A bench vise grips pipe lying across its jaws, below its flat gripping faces. Each of its two jaws needs one toothed piece.

- It sits in a pocket 35.4 mm wide and 62.4 mm high, with corners of 3.2 mm radius. The floor is 20 mm behind the flat gripping plane. In its middle is an opening 23 mm wide and 36 mm high, with corners of 6 mm radius, left by the casting's core; the piece must cover and bridge it.
- The two flat planes meet when the vise is closed; these pieces must not touch then.
- It must hold pipe from 17 to 60 mm outside diameter, centred, and bite against twisting.
- Clamping force is up to 18 kN. The pocket's floor and walls can carry thrust and twist.
- Two 5 mm spring pins stand 9 mm out of the floor, on the upright centre line, 25 mm above and below the middle.
- 4,000 a year.

One vee for the whole range would be either too shallow for small pipe or too tall, so I stack two. The lower is 18 mm high and 4.5 mm deep; with the planes touching, it already grips pipe of about 14 mm. The upper is 44 mm high and 7 mm deep, and a 60 mm pipe touches its flanks about 9 mm either side of the root.

The crests are 17 mm thick in the 20 mm pocket, so closed jaws stay 6 mm apart. Teeth about 4.5 mm apart and 1 mm deep have roots rounded to 0.8 mm.

Over the opening in the floor the piece is at least 9.5 mm thick. With 18 kN spread over its 35 mm width, 11.8 kN falls on the 23 mm span. Were only a strip 20 mm high to carry that, it would bend at 11,800 x 23 / 8 / (20 x 9.5² / 6), or about 113 MPa, which is little for hardened 42CrMo4.

Investment casting in 42CrMo4 gives the teeth without milling, and the section is the same across the width. The piece is then drilled, hardened and blackened. It measures 35 x 62 mm, 0.2 mm clear of each wall, so the walls take the twist. Two 5 mm holes in the back, 9.5 mm deep, take the pins, which only keep it in. The springy pins also take up the quench's small distortion.

CAD program (FreeCAD, mm):

```python
"""Pipe jaw."""

import FreeCAD as App
import Part
from FreeCAD import Vector

PIPE_W, PIPE_SEAT = 35, 20
PIPE_VEES = [(61, 17), (70, 12.5), (79, 17), (101, 10), (123, 17)]  # height above the vise's screw axis, thickness; the piece's middle is at 92, and becomes z = 0
PIPE_Z, PIPE_H = (PIPE_VEES[0][0] + PIPE_VEES[-1][0]) / 2, PIPE_VEES[-1][0] - PIPE_VEES[0][0]
PIPE_TOOTH, PIPE_TOOTH_DEPTH, PIPE_ROOT_R = 4.5, 1.2, 0.8
PIPE_CORNER_R = 3
PIPE_PINS = [67, 117]
PIPE_PIN_D = 5
PIPE_PIN_IN = 9


def pipe_jaw_casting():
    """A large and a small toothed vee; its back lies at x = 0."""
    teeth = []
    for (z0, t0), (z1, t1) in zip(PIPE_VEES, PIPE_VEES[1:]):
        steps = 2 * round((z1 - z0) / PIPE_TOOTH)
        teeth += [(t0 + (t1 - t0) * k / steps - k % 2 * PIPE_TOOTH_DEPTH, z0 + (z1 - z0) * k / steps - PIPE_Z) for k in range(steps)]
    section = [(0, -PIPE_H / 2), *teeth, (PIPE_VEES[-1][1], PIPE_H / 2), (0, PIPE_H / 2)]

    outline = Part.makeBox(PIPE_SEAT, PIPE_W, PIPE_H, Vector(0, -PIPE_W / 2, -PIPE_H / 2))
    corners = [e for e in outline.Edges if e.BoundBox.XLength > 1]
    outline = outline.makeFillet(PIPE_CORNER_R, corners)

    points = [Vector(x, PIPE_W, z) for x, z in section]
    toothed = Part.Face(Part.makePolygon(points + points[:1])).extrude(Vector(0, -2 * PIPE_W, 0))
    ridges = [e for e in toothed.Edges if e.BoundBox.YLength > 1 and abs(e.CenterOfMass.z) < PIPE_H / 2 - 1]
    roots = sorted(ridges, key=lambda e: e.CenterOfMass.z)[::2]
    return toothed.makeFillet(PIPE_ROOT_R, roots).common(outline)


pins = [
    Part.makeCylinder(PIPE_PIN_D / 2, PIPE_PIN_IN + 0.5, Vector(0, 0, z - PIPE_Z), Vector(1, 0, 0))
    for z in PIPE_PINS
]

result = pipe_jaw_casting().cut(pins).removeSplitter()
Part.show(result)
```
